- Dark frame round the display and two main keys of a mower's control console. It lies in a 1 mm recess of the upper shell, which is 0.3 mm larger all round.
- Datum: origin of the console's face; x to the right, y up as drawn.
- Display window: a clear pane, 77 x 55 x 1 mm, corners of 2 mm, centred at (14, 2). It should lie flush.
- Two keys come through: 20 x 22 mm, corners of 5 mm, at (-42, 12) and (74, 12). They tip when pressed: the upper edge goes down 0.8 mm, and leans out almost 0.2 mm past these sizes. They must not rub.
- Two others stay outside the frame: a 15 x 15 mm key at (78, -28), and a round pad, 44 mm across, at (-61, -34).
- Rain, sun, muddy fingers.
- 15,000 a year.

The frame is flat and has to match a 1 mm pane, so it is cut from 1 mm polycarbonate sheet and glued on. A steel-rule die does outline and openings in one stroke, for far less than a mould. Polycarbonate does not crack at the narrow bridges, but the sheet must be a UV-stabilised grade, as the plain one turns brittle in the sun.

The opening for the display is 77.6 x 55.6 mm, which leaves 0.3 mm round the pane. Such a die holds about ±0.25 mm, so with only 0.1 mm some panes would not go in; 0.3 mm all round is still a fine line, and no ledge for dirt. The same die cuts the outline, so there is 0.3 mm round that in the recess too; with only 0.15 mm some frames would not go in. The key openings are 21.5 x 23.5 mm, with corners of 5.75 mm, which gives 0.75 mm on every side. All of it is needed: a pressed key leans out by almost 0.2 mm, the frame has 0.3 mm of play in the recess, and the die adds 0.25 mm. With only 0.2 mm on every side the gap could fall short by 0.55 mm, and the key would rub.

The outline reaches from x = -60 to 95. It steps in above the small key at the right and curves round the pad at the left, so both stand on the shell's own colour and are told apart from the main keys. Its outer corners are rounded, mostly by about 4 or 5 mm, so that they do not lift from the glue.

CAD program (build123d, mm):

```python
"""Fascia. Its glued underside is at z = 0 here; in the console that lies 1 mm below the face."""

import math
from build123d import *

FASCIA = [(62, -36, 4), (66, -6, 4), (88, -6, 4), (96, 27, 5), (14, 50, 250), (-60, 40, 4), (-57, -4, 4), (-35, -9, 14), (-30, -36, 4)]
FOIL_T = 1
SCREEN_AT = (14, 2)
SCREEN = (74, 52)
KEYS = [(78, -28, 15, 15), (-42, 12, 20, 22), (74, 12, 20, 22)]  # x, y, width, length


def rectangle(x0, x1, y0, y1, r=0):
    return [(x0, y0, r), (x1, y0, r), (x1, y1, r), (x0, y1, r)]


def outline(corners, grow=0.0):
    """A closed line through corners (x, y, radius), moved outward by grow."""
    if sum(a[0] * b[1] - a[1] * b[0] for a, b in zip(corners, [*corners[1:], corners[0]])) < 0:
        corners = corners[::-1]
    spots, bends = [Vector(c[0], c[1]) for c in corners], []
    for k, corner in enumerate(corners):
        come, go = (spots[k] - spots[k - 1]).normalized(), (spots[(k + 1) % len(spots)] - spots[k]).normalized()
        turn = math.atan2(come.cross(go).Z, come.dot(go))
        out = Vector((come + go).Y, -(come + go).X).normalized()
        tip = spots[k] + out * (grow / math.cos(turn / 2))
        r = max(corner[2] + grow * math.copysign(1, turn), 0.3) if len(corner) > 2 and corner[2] else 0
        reach = r * math.tan(abs(turn) / 2)
        bends.append((tip - come * reach, tip - out * math.copysign(r / math.cos(turn / 2) - r, turn), tip + go * reach, r))
    edges = []
    for (start, middle, end, r), following in zip(bends, [*bends[1:], bends[0]]):
        edges += [Edge.make_three_point_arc(start, middle, end)] if r else []
        edges.append(Edge.make_line(end, following[0]))
    return Wire(edges)


def screen(grow):
    (x, y), (w, l) = SCREEN_AT, SCREEN
    return rectangle(x - w / 2 - grow, x + w / 2 + grow, y - l / 2 - grow, y + l / 2 + grow, 2)


with BuildPart() as fascia:
    with BuildSketch():
        add(Face(outline(FASCIA, -0.15)))  # 0.3 mm inside the recess
        add(Face(outline(screen(1.8))), mode=Mode.SUBTRACT)  # 0.3 mm round the pane
        for x, y, w, l in KEYS[1:]:
            with Locations((x, y)):
                RectangleRounded(w + 1.5, l + 1.5, 5.75, mode=Mode.SUBTRACT)  # room for a key that leans out when pressed
    extrude(amount=FOIL_T)

result = fascia.part
```
